An encoder with its own bearings rides on a servo motor's shaft and needs a link that stops its body from turning, yet follows small tilt and end movement at 3000 rpm and about 85 °C. Heights count from the frame seat, which is a flat 58 mm across with M3 threads 25 mm either side of the axis. The encoder's two pads, 6.4 mm wide with M2.5 threads, face the seat at 4.3 mm height, 15.5 mm either side of the axis and at right angles to the M3 line. A 22 mm nose on the encoder passes through the middle. The encoder's zero must allow a trim of a few degrees before clamping, under 7 mm washers. One is used per motor, 6,000 a year.

The link must be stiff about the shaft's axis and soft in tilt and along it. A flat ring does this when it is held at two points by the encoder and at two others, a quarter turn away, by the frame. It then works as a gimbal.

I stamp it from 0.3 mm hard 301 stainless, which keeps its spring after bending and does not rust. The ring is 38 mm outside and 32 mm inside, well clear of the nose, with two inward tabs for the pads.

Two legs, 11 mm wide, step down 4 mm to the seat. Their width resists turning. The bends have a 1.2 mm inside radius, four times the thickness, because hard strip cracks at tight bends.

The feet end 28.5 mm from the axis, and their corners stay about 0.3 mm inside the seat's edge. Their slots are 6.4 mm long for M3 screws and give 1.7 mm each way, which at 25 mm radius is a trim of about ±3.9°.

The part in build123d (millimetres):

```python
"""Tether."""

from math import hypot
from build123d import *

CLEARANCE = {2.5: 2.7, 3: 3.4, 4: 4.5, 5: 5.5}
LUG_BLEND = 2
TETHER_T, TETHER_RISE, TETHER_BEND = 0.3, 4, 1.2
TETHER_D, TETHER_IN_D, TETHER_LEG_W, TETHER_LEG, TETHER_END = 38, 32, 11, 20, 28.5
TETHER_SCREW_R, TETHER_SLOT = 25, 6.4
PAD_SCREW_R = 15.5
PAD_W = 6.4
PAD_POINTS = [(PAD_SCREW_R, 0), (-PAD_SCREW_R, 0)]


def tether_outline(reach):
    """Gimbal ring with two tabs for the encoder, and two legs whose slotted feet end at reach."""
    with BuildSketch() as outline:
        Circle(TETHER_D / 2)
        RectangleRounded(TETHER_LEG_W, 2 * reach, LUG_BLEND)
        Circle(TETHER_IN_D / 2, mode=Mode.SUBTRACT)
        with Locations(PAD_POINTS):
            Circle(PAD_W / 2)
        on_ring = lambda v: min(abs(2 * hypot(v.X, v.Y) - d) for d in (TETHER_D, TETHER_IN_D)) < 1e-4 and abs(v.Y) > 1
        fillet(outline.vertices().filter_by(on_ring), 0.8)
        with Locations(PAD_POINTS):
            Circle(CLEARANCE[2.5] / 2, mode=Mode.SUBTRACT)
        with GridLocations(0, 2 * (reach - TETHER_END + TETHER_SCREW_R), 1, 2):
            SlotOverall(TETHER_SLOT, CLEARANCE[3], mode=Mode.SUBTRACT)
    return outline.sketch


root, toe = TETHER_LEG - TETHER_BEND, TETHER_LEG + TETHER_T + TETHER_BEND
with BuildPart() as tether:
    with BuildSketch(Plane.XY.offset(TETHER_RISE)):
        add(tether_outline(TETHER_END))
        Rectangle(2 * TETHER_D, 2 * root, mode=Mode.INTERSECT)
    extrude(amount=TETHER_T)
    with BuildSketch(Plane.YZ) as leg:
        Polygon((root - 0.1, TETHER_RISE), (TETHER_LEG, TETHER_RISE), (TETHER_LEG, 0), (toe + 0.1, 0), (toe + 0.1, TETHER_T),
                (TETHER_LEG + TETHER_T, TETHER_T), (TETHER_LEG + TETHER_T, TETHER_RISE + TETHER_T),
                (root - 0.1, TETHER_RISE + TETHER_T), align=None)
        for corner, radius in (((TETHER_LEG, TETHER_RISE), TETHER_BEND), ((TETHER_LEG + TETHER_T, TETHER_T), TETHER_BEND),
                               ((TETHER_LEG, 0), TETHER_BEND + TETHER_T),
                               ((TETHER_LEG + TETHER_T, TETHER_RISE + TETHER_T), TETHER_BEND + TETHER_T)):
            fillet(leg.vertices().sort_by_distance((*corner, 0))[0], radius)
        mirror(about=Plane.YZ)
    extrude(amount=TETHER_LEG_W / 2, both=True)
    with BuildSketch():
        add(tether_outline(TETHER_END))
        Rectangle(2 * TETHER_D, 2 * toe, mode=Mode.SUBTRACT)
    extrude(amount=TETHER_T)

result = tether.part
```
